Under a robot vacuum, this frame keeps the brush roller in its suction hood and carries the hood over the floor. The owner removes it by hand to cut away hair. Datum: the roller's axis, 20 mm above the floor; x across.

- Roller: 41 mm diameter, x = -79.5 to 76; it must touch the floor.
- Its idle bearing, 11 mm across, x = -90.7 to -85.7, lies in a seat open downward and must be held up.
- Hood rim: 8 mm above the floor, 24.1 mm ahead of and behind the axis, x = -86 to 81; the idle bearing's housing, 16 mm wide, carries it on to x = -93.
- Hood lugs have four eyes at x = ±62, 9 mm wide, from 24.15 to 27.08 mm ahead and behind; the lugs' tops are 18 mm above the floor.
- A soft scraper is bonded beneath, just behind the mouth, on a strip 5.6 mm wide.
- Belly opening: 28 mm ahead and behind.
- It slides over hard floors, rugs and 8 mm sills.
- 300,000 a year.

Since the owner takes this off often, it must hold without screws. I mould four hooks into an ABS frame. Each stem is about 1.3 mm thick and 10.5 mm long, and its barb overlaps the eye's edge by 0.6 mm. Passing it strains the stem by 1.5 x 1.3 x 0.6 / 10.5² = 1%, which ABS repeats without harm.

The frame is 4.5 mm deep, with its underside 3.5 mm above the floor. Its mouth is about 157 x 31 mm at the bottom and widens to 42 mm above, because the roller is wider there. Front and rear edges slope up at 42° and run out at the frame's top, 8 mm above the floor, so that a sill lifts the frame. At 37° the slope would end 7.3 mm above the floor and leave the last 0.7 mm of the edge upright, where a square-edged 8 mm sill can catch. The steeper slope alone would thin the frame under each hook's foot from 1.3 to 0.9 mm and raise the strain there to 1% x (1.3 / 0.9)², over 2%, too much for a hook that is worked often. So the inner corner of each foot has a radius of 1.1 mm: it brings back 1.3 mm, and ends 24.3 mm from the axis, just clear of the hood's rim.

Two runners, 2.8 mm wide and curved to a 60 mm radius, touch the floor beyond the roller's ends and set its height. A post under the idle bearing is hollowed to 11 mm to cradle it. Behind the mouth a flat strip remains for the scraper.

CAD program (build123d, mm):

```python
"""Roller guard. Its four hooks catch in the hood's eyes and let go at a pull; its post holds the idle bearing up, and two runners carry the hood.

The origin lies on the floor, 3 mm behind the roller's axis; x runs to the robot's left, y to the rear and z up.
"""

import math
from build123d import *

def tan(a):
    return math.tan(math.radians(a))


DRAFT = 1
FINE_DRAFT = 0.55
SHUT_DRAFT = 3.5  # on the hooks' flanks, where the mould's halves shut on each other
DECK = 27.5
ROLLER_Y = -3
ROLLER_Z = 20
ROLLER_X = (-79.5, 76)
HOOD_X = (-84, 79)
HOOD_Z = 8
HOOD_SPLIT = 18
IDLE_BEARING_X = -90.7
GUARD_HOOKS = (-62, 62)
GUARD_HALF = 26.6
GUARD_HOOK_W = 8.9  # at its root


def rect(x0, x1, y0, y1, r=0):
    with BuildSketch() as plan:
        with Locations(((x0 + x1) / 2, (y0 + y1) / 2)):
            RectangleRounded(x1 - x0, y1 - y0, r) if r else Rectangle(x1 - x0, y1 - y0)
    return plan.face()


def box(at, w, h, r=0):
    return rect(at[0] - w / 2, at[0] + w / 2, at[1] - h / 2, at[1] + h / 2, r)


def disc(d, at=(0, 0)):
    return Face(Wire([Edge.make_circle(d / 2, Plane((*at, 0)))]))


def discs(d, places):
    return [disc(d, at) for at in places]


def poly(points, r=0):
    with BuildSketch() as plan:
        Polygon(*points, align=None)
        if r:
            fillet(plan.vertices(), r)
    return plan.face()


def prism(outline, z0, z1, draft=None, at=Plane.XY):
    """The outline at z0, drawn out to z1 and narrowing by the draft. Walls to 3 mm go without."""
    height = abs(z1 - z0)
    draft = (DRAFT if height > 3.001 else 0) if draft is None else draft
    turn = Rot(0, 0, 0) if z1 > z0 else Rot(180, 0, 0)
    edges = (turn * outline).outer_wire().edges()
    if len(edges) == 1:
        r, foot = edges[0].radius, Plane(edges[0].arc_center)
        solid = Solid.make_cone(r, r - height * tan(draft), height, foot) if draft else Solid.make_cylinder(r, height, foot)
    elif draft:
        sheet = Face.make_rect(2000, 2000)  # so that the outline faces up
        solid = Solid.extrude_taper((sheet & (turn * outline)).face(), (0, 0, height), draft)
    else:
        solid = Solid.extrude(turn * outline, (0, 0, height))
    return at.location * Pos(0, 0, z0) * turn * solid


def pad(outlines, z0, z1, draft=None, at=Plane.XY, mode=Mode.ADD):
    add([prism(o, z0, z1, draft, at) for o in (outlines if isinstance(outlines, list) else [outlines])], mode=mode)


def pocket(outlines, z0, z1, draft=None, at=Plane.XY):
    """A cut whose mouth is the outline at z0."""
    pad(outlines, z0, z1, draft, at, Mode.SUBTRACT)


def holes(d, places, z0, z1, at=Plane.XY):
    pocket(discs(d, places), z0, z1, 0, at)


SIDE = Plane.YZ
ROLLER_AXIS = (ROLLER_Y, ROLLER_Z)
HOOD_END = IDLE_BEARING_X - 2.4


def guard_plan(inset=0):
    return rect(HOOD_END + inset, HOOD_X[1] + 2.2 - inset, ROLLER_Y - GUARD_HALF + inset, ROLLER_Y + GUARD_HALF - inset, 3 - inset)


GUARD_BARB, GUARD_SOLE = HOOD_SPLIT + 0.52, HOOD_Z - 4.5  # where the hooks are widest, and the underside


def guard_skin():
    return prism(guard_plan(), GUARD_BARB, GUARD_SOLE, FINE_DRAFT)


sole, runner = GUARD_SOLE, 60
brim = GUARD_HALF - 0.12  # here the slopes reach the frame's top, just inside its skin, so that no upright edge is left to catch a sill
skid = poly([(ROLLER_Y + y, z) for y, z in ((-21.5, sole), (21.5, sole), (brim, HOOD_Z), (-brim, HOOD_Z))])
with BuildPart() as part:
    add(guard_skin())
    pad(skid, -120, 120, 0, SIDE, Mode.INTERSECT)
    pocket(rect(ROLLER_X[0] - 2.5, ROLLER_X[1] + 2.5, ROLLER_Y - 21, ROLLER_Y + 21, 2), HOOD_Z, HOOD_Z - 2.3, DRAFT)
    pocket(rect(ROLLER_X[0] - 1, ROLLER_X[1] + 1, ROLLER_Y - 15.5, ROLLER_Y + 15.5, 1), HOOD_Z - 2.3, sole, DRAFT)
    pad(box((IDLE_BEARING_X + 2.5, ROLLER_Y), 3.6, 9), HOOD_Z, ROLLER_Z - 2)
    for x in (ROLLER_X[0] - 5, ROLLER_X[1] + 3.3):
        add(prism(box((x, ROLLER_Y), 2.8, 50), sole, 0) & prism(disc(2 * runner, (ROLLER_Y, runner - 0.2)), -120, 120, 0, SIDE))
    holes(11, [ROLLER_AXIS], IDLE_BEARING_X, IDLE_BEARING_X + 5, SIDE)
    for way in (1, -1):
        edge = lambda d, z: (ROLLER_Y + way * (GUARD_HALF + d), z)
        stem = lambda z: edge((z - GUARD_BARB) * tan(FINE_DRAFT), z)
        corner = [edge(-1.38, HOOD_Z + 1.1), edge(-1.65, HOOD_Z + 0.38), edge(-2.3, HOOD_Z)]  # a radius of 1.1 inside the hook's foot
        run = [corner[-1], (ROLLER_Y + way * brim, HOOD_Z), stem(GUARD_BARB - 0.8), edge(1.1, GUARD_BARB), edge(-0.3, GUARD_BARB + 3), edge(-1.15, GUARD_BARB + 3), corner[0]]
        hook = Face(Wire([Edge.make_three_point_arc(*corner)] + [Edge.make_line(a, b) for a, b in zip(run, run[1:])]))
        add([prism(hook, x - 5, x + 5, 0, SIDE) & prism(box((x, ROLLER_Y), GUARD_HOOK_W, 70), HOOD_Z, DECK, SHUT_DRAFT) for x in GUARD_HOOKS])

result = part.part
```
